An M8 inductive switch with 1.5 mm range looks up at a gripper's jaw, its face 0.8 mm below the jaw's underside and centred on it. A plastic cap covers the face with a floor 0.6 mm thick. This part trips the switch, at a gap of 1 mm. An M2.5 spindle moves it, 3.8 mm off the jaw's centre line and 5.5 mm above the underside, inside a holder whose window is 20.5 mm long and 6.5 wide and ends 6.75 mm short of the jaw's outer end. The tripping point must be adjustable from 18 to 1 mm from that end. All this sits in a channel 13 mm wide along the middle of the jaw's underside, whose wall closes the window on the spindle's side. The holder fills the space from 3 to 8 mm above the underside; a screw head 5.7 mm across hangs 1.65 mm below it, 24 mm from the outer end and 3.4 mm to the other side of the centre line. Make 800 a year.

The tripping point has to travel further out than the window allows the nut to go. So the cam is a nut with a tongue, which reaches out under the holder and carries a lobe at its end. Mild steel gives an inductive switch its longest range. The part is milled from flat bar in two set-ups, tapped and blackened.

The nut is 3.5 mm long, which leaves 17 mm of travel in the window. The lobe's centre lies 9.25 mm from the nut's inner face. It is 4 mm long and 10.9 mm wide, so it covers the switch's 8 mm face across. Its underside runs 0.2 mm above the jaw's, for the 1 mm gap. Everything else lies 1.5 mm higher, 2.5 mm from the switch and out of its range.

Along the jaw the lobe covers only the middle 4 mm of the face. The 1.5 mm range is rated on an 8 mm square of steel, and even there only 1.2 mm is assured, so the lobe may not trip every switch at 1 mm. Try the chosen switch before the batch is milled. If it does not trip reliably, make the lobe 0.2 mm deeper, flush with the jaw's underside, for a gap of 0.8 mm.

The tongue keeps to the spindle's side of the centre line, clear of the hanging screw head. The lobe crosses the line, but even at its innermost setting it stays about 1.1 mm outside the head.

CAD program (build123d, mm):

```python
"""Switch cam. A nut with a tongue, which carries the lobe under the holder; x counts from the nut's inner face, z from the lobe's underside."""

from build123d import *

JAW_STROKE = 13
JAW_R, JAW_Z = 18, 78.5
JAW_L = 61
CHANNEL_W, CHANNEL_H = 13, 8
SENSOR_R = 63
STOP_FLOOR = 0.6
STOP_TOP_Z = JAW_Z - 0.2
SENSOR_FACE_Z, SENSOR_GAP = STOP_TOP_Z - STOP_FLOOR, 1
CAM_RESERVE, CAM_GAP = 2, 0.1  # the cam can be set to trip anywhere in the jaw's stroke, and CAM_RESERVE beyond both ends
CAM_TRAVEL = JAW_STROKE + 2 * CAM_RESERVE
SPINDLE_M = 2.5
SPINDLE_Y = -3.8
SPINDLE_HEAD_H = 2.5
BRAKE_GAP = 0.75
HOLDER_W = CHANNEL_W - 2 * CAM_GAP
HOLDER_H = 5
HOLDER_FRONT = 1.5
HOLDER_WEB = 2
HOLDER_Z = CHANNEL_H - HOLDER_H
SPINDLE_X, SPINDLE_Z = JAW_L - HOLDER_FRONT - SPINDLE_HEAD_H, HOLDER_Z + HOLDER_H / 2
HEAD_SLOT_X = (SPINDLE_X - BRAKE_GAP, JAW_L - HOLDER_FRONT)
NUT_L, LOBE_L, LOBE_Y, LOBE_H = 3.5, 4, 4.5, 1.5  # the switch sees only the lobe, which hangs LOBE_H under the rest
CAM_WINDOW_X = (HEAD_SLOT_X[0] - HOLDER_WEB - CAM_TRAVEL - NUT_L, HEAD_SLOT_X[0] - HOLDER_WEB)
CAM_X, CAM_Z = CAM_WINDOW_X[0] + CAM_RESERVE, SENSOR_FACE_Z + SENSOR_GAP - JAW_Z  # when set to trip with the jaw open
CAM_L, CAM_CORNER = SENSOR_R - JAW_R + LOBE_L / 2 - CAM_X, 2.2
CAM_H, CAM_TONGUE_H = CHANNEL_H - CAM_GAP - CAM_Z, HOLDER_Z - CAM_GAP - CAM_Z
CUT = Mode.SUBTRACT
UP = (Align.CENTER, Align.CENTER, Align.MIN)

side, lobe = -HOLDER_W / 2, CAM_L - LOBE_L
with BuildPart() as part:
    with BuildSketch() as plan:
        Polygon((0, side), (CAM_L, side), (CAM_L, LOBE_Y), (lobe, LOBE_Y), (lobe, 0), (0, 0), align=None)
        fillet(plan.vertices().sort_by_distance((lobe, 0, 0))[0], CAM_CORNER)
    extrude(amount=CAM_H)
    with Locations((NUT_L, side, CAM_TONGUE_H)):
        Box(CAM_L, HOLDER_W, CAM_H, align=Align.MIN, mode=CUT)
    with Locations((0, side, 0)):
        Box(lobe, HOLDER_W, LOBE_H, align=Align.MIN, mode=CUT)
    with Locations(Plane.YZ * Pos(SPINDLE_Y, SPINDLE_Z - CAM_Z)):
        Cylinder(SPINDLE_M / 2, NUT_L, align=UP, mode=CUT)

result = part.part
```
